Small gear that drives the rack of a plug lock, 6 mm each way, a few times a day and without grease.

All heights are from the motor's face, along its shaft.

- Shaft: 3 mm, 9 long, with a flat 1.0 from its centre that starts at 2. The gear must stay on without a screw or glue.
- Rack: glass-filled nylon, module 0.5, 20° pressure angle, pitch line 4.5 from the shaft's centre, spanning heights 3.2 to 9.2.
- Two motor screws have heads 3 across, 4.5 either side of the shaft, up to height 3.6.
- Mounting floor up to height 2, with a recess round the shaft, 6.2 across and down to height 1.5.
- Torque: about 100 N mm when the rack meets its stops.
- Inside a sealed case.
- 20,000 a year.

A 4.5 mm pitch radius at module 0.5 gives 18 teeth. The 6 mm stroke then takes 76° of turn.

Acetal runs dry against nylon, and moulding gives teeth and bore in one shot. On the stops a tooth carries 100 / 4.5 = 22 N. With a 5 mm face its root sees about 22 / (5 x 0.5 x 0.31) = 28 MPa, which acetal can bear for these short stalls.

The screw heads set the shape. The teeth lie between heights 4 and 9, so they pass 0.4 mm above the heads and stay within the rack's thickness. Below them only a 5.6 mm hub goes down, 0.2 mm clear of each head, to height 2 where the flat begins. There it seats on the end of the flat, which fixes its height and holds it 0.5 mm above the bottom of the floor's recess.

The bore is D-shaped and 0.04 mm tight all round. The flat carries the torque, and the press fit keeps the gear on the shaft. Each tooth is thinned by 0.08 mm for backlash.

CAD program (CadQuery, mm):

```python
"""Pinion. Pressed on the motor's flatted shaft; z from the motor's face."""

import math
import cadquery as cq

MODULE = 0.5
TEETH = 18
BACKLASH = 0.08
PITCH_R = MODULE * TEETH / 2
SHAFT_D, SHAFT_L, SHAFT_FLAT, FLAT_FROM, HUB_D, HUB_GRIP, PINION_W = 3, 9, 1, 2, 5.6, 0.04, 5


def up(z):
    return cq.Workplane("XY", origin=(0, 0, z))


def rod(d, z0, z1):
    return up(z0).circle(d / 2).extrude(z1 - z0)


base, involute = PITCH_R * math.cos(math.radians(20)), lambda a: math.tan(a) - a


def flank(r, k, s):
    half = (math.pi * MODULE / 4 - BACKLASH / 2) / PITCH_R + involute(math.radians(20)) - involute(math.acos(min(base / r, 1)))
    angle = 2 * math.pi * k / TEETH + s * half
    return r * math.cos(angle), r * math.sin(angle)


root, tip = PITCH_R - 1.25 * MODULE, PITCH_R + MODULE

teeth = up(SHAFT_L - PINION_W).moveTo(*flank(base, -1, 1))
for k in range(TEETH):
    teeth = (
        teeth.lineTo(*flank(root, k - 1, 1))
        .lineTo(*flank(root, k, -1))
        .lineTo(*flank(base, k, -1))
        .threePointArc(flank(PITCH_R, k, -1), flank(tip, k, -1))
        .lineTo(*flank(tip, k, 1))
        .threePointArc(flank(PITCH_R, k, 1), flank(base, k, 1))
    )
pinion = teeth.close().extrude(PINION_W)

# The hub seats on the end of the shaft's flat
pinion = pinion.union(rod(HUB_D, FLAT_FROM, SHAFT_L))

bore_r, flat_y = SHAFT_D / 2 - HUB_GRIP, SHAFT_FLAT - HUB_GRIP
flat_x = math.sqrt(bore_r**2 - flat_y**2)
bore = (
    cq.Workplane("XY")
    .moveTo(-flat_x, flat_y)
    .threePointArc((0, -bore_r), (flat_x, flat_y))
    .close()
    .extrude(SHAFT_L)
)

result = pinion.cut(bore)
```
